A robot's upper arm is an aluminium tube that ends at the elbow's housing. This part makes the transition between them. Heights are from the housing's end face, positive toward the tube.

- Housing: bore Ø102, 11 mm deep. Over the same 11 mm its outside is Ø117, and a rubber band stretched over the screw heads brings it to Ø120. Ten countersunk holes for radial M4 screws lie at −5.5 mm, the first 18° from the dowel. The Ø3 dowel, parallel to the axis at radius 48, is pressed into this part and enters a hole in the bore's floor.
- Tube: Ø108 × 3, 6061, its end at +16 mm. The joint to it is permanent.
- Wires pass through: at least Ø75 clear.
- Bending of 170 N m at the elbow's peak torque.
- No ledge outside that could catch a sleeve.
- The housing must come off for service.
- 5,000 a year.

The tube's wall is too thin for threads, and its diameter does not fit the housing. A turned ring solves both. It is 6061 like the tube, so the two weld well.

The Ø101.9 spigot slides into the bore with 0.1 mm of play and stops 0.3 mm short of its floor, so the end faces meet first. Its wall is 8 mm thick, which gives each M4 screw two diameters of thread. At 170 N m the most loaded screw takes about 2 × 170 / (10 × 0.051) = 670 N.

Outside, a 2 mm land at Ø120 runs in a hollow curve down to Ø108, with no ledge. Beyond it a lap, 8 mm long and 1.9 mm thick, centres the tube for welding. Where the ring meets the tube its wall is 5 mm and sees about 4 MPa. The narrowest bore is Ø86.

The part in build123d (millimetres):

```python
"""Elbow flare."""

import math
from dataclasses import dataclass
from build123d import *

UPPER_ARM_OFFSET = 176  # sideways of axis 1
FOREARM_OFFSET = 39.3
WRIST_2_OFFSET = 119.85
SEAM = 1.5  # between a housing and the piece that it turns
BAND_T = 1.5
RIM_SLANT = 16
RIM_OVER_PORT = 2
LIP_T, LIP_W = 4, 6  # the shoulder in a mouth
DOWEL_D = 3
DOWEL_GRIP = 0.01
SINK = 0.3  # of countersunk heads under the band
LEAD_IN = 0.5
SPIGOT_PLAY = 0.1
BEARING_W = 7
BEARING_SECTION = 6
GUIDE_W = 4
CARRIER_T = 1
CARRIER_DEPTH = 9.5
CARRIER_BEND = 2
KEY_OVER_FLOOR = 5.5
BEARING_BOSS_H = 9
CLUTCH_H = 2.2
FACING_T = 0.5
PRESSURE_T = 0.8
STAR_T = 2
STAR_TO_STEM = 1.3
PIN_COLLAR_H = 3
PIN_STEM_D = 3
PIN_UNDER_STAR = 0.5
SOLENOID_D = 13
PLATE_T = 3
SPACER_T = 1
BOARD_T = 1.6
RING_GAP = 1.4
CAP_WELL_DEPTH = 6.5
CAP_WELL_FLOOR = 2
GASKET_FITTED = 1.35
HOLDER_STANDOFFS = (10, 25)


@dataclass(frozen=True)
class Module:
    """One size of joint. Z runs from the housing's output face to the cap; the side port looks along +X."""
    name: str
    d: float
    axis: float  # height of the port's axis
    port: float  # from the joint's axis to the port's face
    back: float  # from the port's axis to the top of the cap
    band: float
    cap_edge: float
    cap_angles: tuple
    cap_ribs: tuple
    wall: float
    cap_wall: float
    spigot: float
    screw: int
    seam_screws: tuple  # count, length
    gear_screws: tuple
    flange_screws: tuple
    frame: int
    gear_d: float
    gear_circle: float
    spline_d: float
    spline_circle: float
    spline_t: float
    web: float  # height of the output flange's inner face
    seat: float  # height of the gear's seat in the housing
    bulkhead: float
    stator_d: float
    stack: float
    overhang: float
    gap_d: float
    rotor_bore: float
    journal: float
    tail: float
    circlip: tuple  # groove diameter, thickness
    clutch: tuple  # the brake's nested friction washers: waves, count, free height of one
    shim_d: float
    shaft_bore: float
    tube_d: float
    tube_bore: float
    guide_d: float
    encoder: tuple  # ring diameter, pole pairs of the outer track, pole width
    key_angle: float  # a key reaches the output ring's screw from here: over the low side of the rim, or through the side port
    tie: float  # from the cable holder up to the lower tie on its tab
    pin_r: float
    post_r: float
    board_r: float
    motor: tuple  # N m, A rms in each phase
    drive: tuple  # rated and peak N m, degrees a second
    grams: tuple  # gear, motor
    holder_h: int = HOLDER_STANDOFFS[0]
    pocket_y: float | None = None  # the cored pockets under the side port begin so far to each side of its middle

    r = property(lambda s: s.d / 2)
    collar = property(lambda s: s.d - 2 * BAND_T)
    throat = property(lambda s: s.spigot - 2 * LIP_W)
    port_room = property(lambda s: (s.r - s.wall - 1.5, s.port - s.band - LIP_T))  # radius and length, up to the mouth's shoulder
    dowel_r = property(lambda s: (s.spigot - LIP_W) / 2)
    pitch_d = property(lambda s: round(2.54 * s.frame))
    bearing_d = property(lambda s: s.journal + 2 * BEARING_SECTION)
    shaft_bearing = property(lambda s: (s.journal, s.bearing_d, BEARING_W))
    guide_bearing = property(lambda s: (s.neck, s.guide_d, GUIDE_W))
    race = property(lambda s: s.web + s.spline_t)  # where the main bearing begins
    hat = property(lambda s: s.seat - CARRIER_T)  # where the flexspline ends
    land = property(lambda s: s.journal + 5)  # the track of the inner seal
    seal_z = property(lambda s: s.seat - CARRIER_DEPTH + CARRIER_BEND)
    floor = property(lambda s: s.seat + s.bulkhead)
    stack_z = property(lambda s: s.seat + s.overhang + 1.5)
    deck = property(lambda s: s.stack_z + s.stack + s.overhang + 1.5)
    slot_x = property(lambda s: s.gap_d / 2 + 2)
    key_z = property(lambda s: s.floor + KEY_OVER_FLOOR)
    guide_z = property(lambda s: s.deck + 1)
    neck = property(lambda s: s.tube_d - 1)  # both ends of the cable tube
    star_r = property(lambda s: s.pin_r - PIN_STEM_D / 2 - STAR_TO_STEM)
    star_z = property(lambda s: s.deck + BEARING_BOSS_H + 1)
    pressure_z = property(lambda s: s.star_z + STAR_T + FACING_T)
    shim_z = property(lambda s: s.pressure_z + PRESSURE_T + CLUTCH_H)
    pin_z = property(lambda s: s.star_z - PIN_UNDER_STAR - PIN_COLLAR_H)  # the top of the bush
    solenoid_r = property(lambda s: min(s.pin_r, s.board_r - SOLENOID_D / 2))
    plate_z = property(lambda s: s.star_z + 9)
    board_z = property(lambda s: s.plate_z + PLATE_T + SPACER_T)
    board_top = property(lambda s: s.board_z + BOARD_T)
    board_flat = property(lambda s: s.board_r - 7.5)
    tongue = property(lambda s: s.board_flat + 6)  # where the wires pass the cooling plate, beside its tab
    ring_d = property(lambda s: s.encoder[0])
    ring_z = property(lambda s: s.board_top + RING_GAP)
    reader_r = property(lambda s: s.encoder[1] * s.encoder[2] / math.pi - 1.8)  # midway between the two tracks
    hub_z = property(lambda s: s.web - 14.5)
    dish_d = property(lambda s: s.spline_circle + 1.5 * s.screw + 2)
    rim = property(lambda s: s.r + RIM_OVER_PORT - s.r * math.tan(math.radians(RIM_SLANT)))  # above the port's axis
    cap_face = property(lambda s: s.rim + GASKET_FITTED / math.cos(math.radians(RIM_SLANT)))
    cap_foot = property(lambda s: s.rim - (s.r + 4) * math.tan(math.radians(RIM_SLANT)))
    cap_seat = property(lambda s: s.back - CAP_WELL_DEPTH - CAP_WELL_FLOOR)


LARGE_AXIS = 84
SMALL_PORT = 57
BEND_IN = 73
MEDIUM_AXIS = UPPER_ARM_OFFSET - FOREARM_OFFSET - BEND_IN - SEAM
LARGE = Module("Large", d=150, axis=LARGE_AXIS, port=UPPER_ARM_OFFSET - LARGE_AXIS - SEAM, back=90, band=13, cap_edge=12, cap_angles=(30, 90, 150, 210, 270, 330), cap_ribs=(),
               wall=4.5, cap_wall=3, spigot=134, screw=5, seam_screws=(12, 16), gear_screws=(12, 35), flange_screws=(12, 30),
               frame=32, gear_d=142, gear_circle=132, spline_d=110, spline_circle=100, spline_t=14, web=8, seat=50, bulkhead=10,
               stator_d=100, stack=29, overhang=6, gap_d=72, rotor_bore=51, journal=40, tail=35, circlip=(33, 1.5), clutch=(4, 3, 2), shim_d=45, shaft_bore=29, tube_d=26, tube_bore=20,
               guide_d=32, encoder=(56, 64, 1.28), key_angle=185, tie=25, pin_r=55.5, post_r=57, board_r=62, motor=(3.9, 16), drive=(270, 380, 120), grams=(2700, 1190))
MEDIUM = Module("Medium", d=120, axis=MEDIUM_AXIS, port=73, back=72, band=11, cap_edge=10, cap_angles=(45, 135, 225, 315), cap_ribs=(),
                wall=4, cap_wall=2.5, spigot=102, screw=4, seam_screws=(10, 16), gear_screws=(8, 30), flange_screws=(12, 25),
                frame=25, gear_d=110, gear_circle=102, spline_d=85, spline_circle=77, spline_t=10, web=6, seat=39, bulkhead=9,
                stator_d=76, stack=23, overhang=5, gap_d=56, rotor_bore=44, journal=30, tail=25, circlip=(23.9, 1.2), clutch=(3, 2, 2.6), shim_d=35, shaft_bore=21, tube_d=19, tube_bore=14,
                guide_d=24, encoder=(35, 32, 1.5), key_angle=185, tie=7, pin_r=43.5, post_r=45, board_r=50, motor=(1.9, 12), drive=(130, 170, 180), grams=(1250, 565), pocket_y=29)
SMALL = Module("Small", d=90, axis=WRIST_2_OFFSET - SMALL_PORT - SEAM, port=SMALL_PORT, back=55, band=9, cap_edge=7.5, cap_angles=(60, 180, 300), cap_ribs=(110, 180, 250),
               wall=3.5, cap_wall=2.2, spigot=78, screw=3, seam_screws=(8, 10), gear_screws=(8, 25), flange_screws=(12, 20),
               frame=20, gear_d=84, gear_circle=77, spline_d=68, spline_circle=60, spline_t=8.5, web=5, seat=32, bulkhead=8.5,
               stator_d=60, stack=11, overhang=4.5, gap_d=43, rotor_bore=33, journal=25, tail=22, circlip=(21, 1.2), clutch=(3, 1, 2.8), shim_d=30, shaft_bore=18, tube_d=16, tube_bore=12,
               guide_d=21, encoder=(35, 32, 1.5), key_angle=9, tie=8, pin_r=35, post_r=36.5, board_r=40.5, motor=(0.55, 4), drive=(35, 55, 180), grams=(640, 210), pocket_y=24)
UPPER_TUBE_D, FOREARM_TUBE_D = 108, 85
UPPER_TUBE_WALL, FOREARM_TUBE_WALL, TUBE_LAP, LAP_WALL = 3, 2.5, 8, 2
FLARE_LAND = 2
SHOULDER_FLARE, ELBOW_FLARE, BEND_FLARE, WRIST_FLARE = 30, 16, 26, 12
ROOTED = (Align.CENTER, Align.CENTER, Align.MIN)
HUNG = (Align.CENTER, Align.CENTER, Align.MAX)


def corners(points):
    """Turns rows of (diameter, z, chamfer, arc radius from the row before) into (radius, z, arc radius)."""
    rows = [(*p, 0, 0)[:4] for p in points]
    spots = [Vector(d / 2, z) for d, z, _, _ in rows]
    out = []
    for k, (_, _, size, arc) in enumerate(rows):
        ends = [spots[k] + (other - spots[k]).normalized() * size for other in (spots[k - 1], spots[(k + 1) % len(spots)])] if size else [spots[k]]
        out += [(end.X, end.Y, 0 if n else arc) for n, end in enumerate(ends)]
    return out


def half_section(points):
    """The half section of a round piece, in the XZ plane."""
    rows = corners(points)
    with BuildSketch(Plane.XZ) as half:
        with BuildLine():
            for a, b in zip(rows[-1:] + rows, rows):
                RadiusArc(a[:2], b[:2], b[2]) if b[2] else Line(a[:2], b[:2])
        make_face()
    return half.sketch


def seam_screw_seats(s, d=None):
    """The ring of radial screws in a mouth's frame; each Z points outward, from the head's face unless a diameter is given."""
    count = s.seam_screws[0]
    start = 90 + 180 / count
    return [Rot(Z=start + 360 * k / count) * Pos(d / 2 if d else s.collar / 2 - SINK, 0, -s.band / 2) * Rot(Y=90) for k in range(count)]


def flare_section(s, d, wall, length):
    """The end of a tube in the frame of the mouth that takes it: spigot, land, hollow flare, and a lap inside the tube."""
    rise, run, bore = (s.d - d) / 2, length - FLARE_LAND, d - 2 * wall
    inner, throat = bore - 2 * LAP_WALL, s.spigot - 4 * s.screw
    hollow = [(inner, length - 0.4 * run), (throat, -2), (throat, -s.band + 0.3)] if throat > inner else [(inner, 4), (throat, -2), (throat, -s.band + 0.3)]
    return [(s.spigot - SPIGOT_PLAY, -s.band + 0.3, LEAD_IN), (s.spigot - SPIGOT_PLAY, 0), (s.d, 0), (s.d, FLARE_LAND), (d, length, 0, round(0.6 * (rise**2 + run**2) / rise)),
            (bore - 0.2, length), (bore - 0.2, length + TUBE_LAP, LEAD_IN), (inner, length + TUBE_LAP), *hollow]


FLARES = {"shoulder": (LARGE, UPPER_TUBE_D, UPPER_TUBE_WALL, SHOULDER_FLARE), "elbow": (MEDIUM, UPPER_TUBE_D, UPPER_TUBE_WALL, ELBOW_FLARE),
          "bend": (MEDIUM, FOREARM_TUBE_D, FOREARM_TUBE_WALL, BEND_FLARE), "wrist": (SMALL, FOREARM_TUBE_D, FOREARM_TUBE_WALL, WRIST_FLARE)}


def flare(s, *tube):
    with BuildPart() as piece:
        revolve(half_section(flare_section(s, *tube)), Axis.Z)
        with Locations(*seam_screw_seats(s, s.spigot)):
            Cylinder(s.screw / 2, 2 * s.screw + 1, align=HUNG, mode=Mode.SUBTRACT)
        with Locations((0, s.dowel_r, -s.band)):
            Cylinder((DOWEL_D - DOWEL_GRIP) / 2, 6, align=ROOTED, mode=Mode.SUBTRACT)
    return piece.part


result = flare(*FLARES['elbow'])
```
